Two wheel legs of a slope mower hang in a tube frame that rocks 3.3° each way on a stub axle. Measured along its axis from the outer face of the outer bush, positive outwards, two plastic bushes of 30.2 mm bore lie at 0 to -20 and -73 to -93 mm. Their bores have 1.2 mm chamfers at 0 and -93. The frame's 31.75 mm tubes cross the axis at +18, at right angles, and at +115, where both halves lean 7° outwards, and are welded on. The wheels load the frame with 2.7 kN upwards at +92 and 1.3 kN sideways, either way, at the ground 441 mm below. The stub must slide in from outside and stay in. It works outdoors, in dust and rain, and 600 are needed each year.

Bending is worst where the stub enters the outer bush. If both loads add, it is 1,300 × 441 + 2,700 × 92 = 822 N·m, or 312 MPa in the journal. S235 would yield, so the stub is S355, which also welds well to the tubes.

It starts as 34.9 mm bright bar, whose outside needs no turning where the tubes are welded. The inner end is turned to 29.94 mm, which leaves 0.26 mm of play in the bushes. The shoulder runs against the outer bush and has a 1.2 mm fillet, since a sharp corner there would start a crack.

A circlip groove just beyond the inner bush holds the stub in; there the bending has died away. A 25 mm hole, 70 mm deep, takes about 0.27 kg out of the less loaded outer end.

The part in OpenSCAD (millimetres):

```openscad
// Wing stub. Z runs outwards along its axis from the mower's middle; the outer face of the outer bush is at Z = 289.76.

$fn = 96;
eps = 0.01;

T5 = 4.76;
GROOVE = [28.6, 1.5, 1.6];  // DIN 471 for a 30 mm shaft: root, ring, width
STUB_D = 34.925;
STUB_JOURNAL = 30;
STUB_FILLET = 1.2;
STUB_CHAMFER = 1;
BORE_D = 25;
BORE_DEPTH = 70;
WING_OUT = 405;
PLATE_Y = 203;
BRACKET_Y = 279;
STUB_CLIP = PLATE_Y - 8.3;  // leaves room for four coats of paint

start = PLATE_Y - 15;
shoulder = BRACKET_Y + T5 + 6;
end = WING_OUT + 20;
r = STUB_JOURNAL / 2 - 0.03;

module clip_groove(d, z) {
    root = GROOVE[0];
    width = GROOVE[2];
    translate([0, 0, z])
        linear_extrude(width)
            difference() {
                circle(r = d);
                circle(d = root);
            }
}

module stub_blank() {
    fillet_steps = 24;
    rotate_extrude()
        polygon(concat(
            [
                [0, start],
                [r - STUB_CHAMFER, start],
                [r, start + STUB_CHAMFER]
            ],
            [
                for (i = [0 : fillet_steps])
                    let (a = 180 - 90 * i / fillet_steps)
                    [r + STUB_FILLET * (1 + cos(a)), shoulder - STUB_FILLET * (1 - sin(a))]
            ],
            [
                [STUB_D / 2, shoulder],
                [STUB_D / 2, end - STUB_CHAMFER],
                [STUB_D / 2 - STUB_CHAMFER, end],
                [0, end]
            ]
        ));
}

module stub() {
    difference() {
        stub_blank();
        translate([0, 0, end - BORE_DEPTH])
            cylinder(d = BORE_D, h = BORE_DEPTH + eps);
        clip_groove(STUB_JOURNAL, STUB_CLIP);
    }
}

stub();
```
